Design the right-hand air cylinder of a double-bellows pump. Distances run outward from the pump's middle plane.

Inside, a plastic head and bellows flange, both 174.5 mm across, reach 25.5 mm. They swell when hot. The cylinder presses the flange's rim with 15 kN. A 154 mm step on the flange goes on to 27 mm with a 157 x 2 O-ring round it, and the folds behind it are 154 mm.

The end plate's face is at 130 mm, with a recess 176 mm across and 3 mm deep. An O-ring of 160 x 3 lies in its floor.

Two 25 mm tubes leave on the middle plane: one upward, 27 mm in front of the axis, one forward, 21 mm below it. The facing cylinder's rim is 2.5 mm beyond the plane. It has a slot 21 mm wide and 8 mm deep at 45° up in front, and a 20 mm key at 45° up behind that reaches 5.5 mm to our side.

Outside, two 20 mm steel tubes run the cylinder's whole length, parallel to the axis, one centred 103 mm above it and one 103 mm below.

Air is 5 bar with acid vapour. We need 600 a year.

Pressure asks little of this part: with a 157 mm bore and 11.5 mm wall, hoop stress is 0.5 x 157/23 = 3.4 MPa. The flange sets the wall. A shoulder at 25.5 mm must press its rim, from 161 to 174.5 mm, at 15,000/3,560 = 4.2 MPa.

From the shoulder toward the middle plane, a 2 mm skirt covers the head. Its 176 mm bore leaves 0.75 mm a side for swelling. A rebate 1.5 mm deep squeezes the 2 mm O-ring.

The rim stops 2.5 mm short of the middle plane. That leaves a 5 mm seam, so the clamp load goes through the head and never from rim to rim. A 20 mm key crosses the seam and enters the facing slot by 3 mm, and a slot takes the other key, so the tube notches line up. These have a 17.5 mm radius, 5 mm clear of the tubes.

At the outer end a 175.8 mm spigot bottoms on the end plate's O-ring face, with 0.1 mm left at its shoulder. The shoulder flares to 185 mm, which leaves 0.5 mm to the steel tubes above and below.

It is turned from 6063 tube, milled at the rim, and PTFE coated against vapour all over, O-ring faces included. Nothing is masked: 0.03 mm of coat on both spigot and recess still leaves 0.04 mm a side.

The model, in CadQuery:

```python
"""Right cylinder. z runs outward along the pump's axis from its middle plane; y is up and -x is the front."""

import cadquery as cq

RIGHT = 1
HEAD_X = 20
OUTLET_OFF, INLET_OFF = 27, 21  # in front of and below the axis
FLANGE_T, RIM_T = 7, 5.5  # the rim bears the tie rods' 15 kN flat, at 4.2 MPa
FLANGE_RING_D, FLANGE_CORD = 157, 2
CYLINDER_D, CYLINDER_BORE, SKIRT_BORE, SEAM = 180, 157, 176, 5
BLEND_R, BLEND_OUT = 4, 2.5  # the blend runs out on the end plate, which is a piece apart rather than cast on
BLEND_L = (BLEND_R**2 - (BLEND_R - BLEND_OUT) ** 2) ** 0.5
SEAL_BORE = FLANGE_RING_D + 2 * FLANGE_CORD  # the rebate that presses the flange's O-ring
KEY_W, KEY_L, KEY_ANGLE, KEY_PLAY = 20, 8, 45, 0.5
NOTCH_R, NOTCH_BLEND = 17.5, 6
SPIGOT_D, SPIGOT_L, SPIGOT_PLAY = 176, 3, 0.1
PLATE_X = 130
BLEND_X = PLATE_X - 0.3  # where a cylinder's blend ends
side = RIGHT

rim, shoulder, rebate, end, r = SEAM / 2, HEAD_X + RIM_T, HEAD_X + FLANGE_T, PLATE_X - SPIGOT_PLAY, CYLINDER_D / 2
cylinder = (
    cq.Workplane("XZ")
    .moveTo(r, BLEND_X - BLEND_L)
    .radiusArc((r + BLEND_OUT, BLEND_X), BLEND_R)
    .lineTo(r + BLEND_OUT, end)
    .lineTo(SPIGOT_D / 2 - SPIGOT_PLAY, end)
    .lineTo(SPIGOT_D / 2 - SPIGOT_PLAY, PLATE_X + SPIGOT_L)
    .lineTo(CYLINDER_BORE / 2, PLATE_X + SPIGOT_L)
    .lineTo(CYLINDER_BORE / 2, rebate)
    .lineTo(SEAL_BORE / 2, rebate)
    .lineTo(SEAL_BORE / 2, shoulder)
    .lineTo(SKIRT_BORE / 2, shoulder)
    .lineTo(SKIRT_BORE / 2, rim - KEY_L)
    .lineTo(r, rim - KEY_L)
    .close()
    .revolve(360, (0, 0, 0), (0, 1, 0))
)

# the skirt ends at the rim, but for the key
around_key = (
    cq.Workplane("XY", origin=(0, 0, rim))
    .circle(CYLINDER_D)
    .polarArray(r, 180 - KEY_ANGLE, 360, 1)
    .rect(KEY_W, KEY_W)
    .extrude(-KEY_L)
)
keyway = (
    cq.Workplane("XY", origin=(0, 0, rim))
    .polarArray(r, KEY_ANGLE, 360, 1)
    .rect(KEY_W, KEY_W + 2 * KEY_PLAY)
    .extrude(KEY_L)
)
cylinder = cylinder.cut(around_key).cut(keyway)

# port notches, blended into the rim
blend_x = rim + NOTCH_BLEND
blend_y = ((NOTCH_R + NOTCH_BLEND) ** 2 - blend_x**2) ** 0.5
k = NOTCH_R / (NOTCH_R + NOTCH_BLEND)
for port in (
    cq.Plane((-side * OUTLET_OFF, 0, 0), (0, 0, 1), (0, 1, 0)),
    cq.Plane((0, -INLET_OFF, 0), (0, 0, 1), (-side, 0, 0)),
):
    notch = (
        cq.Workplane(port)
        .moveTo(0, -blend_y)
        .lineTo(rim, -blend_y)
        .radiusArc((k * blend_x, -k * blend_y), NOTCH_BLEND)
        .threePointArc((NOTCH_R, 0), (k * blend_x, k * blend_y))
        .radiusArc((rim, blend_y), NOTCH_BLEND)
        .lineTo(0, blend_y)
        .close()
        .extrude(CYLINDER_D)
    )
    cylinder = cylinder.cut(notch)

result = cylinder
```
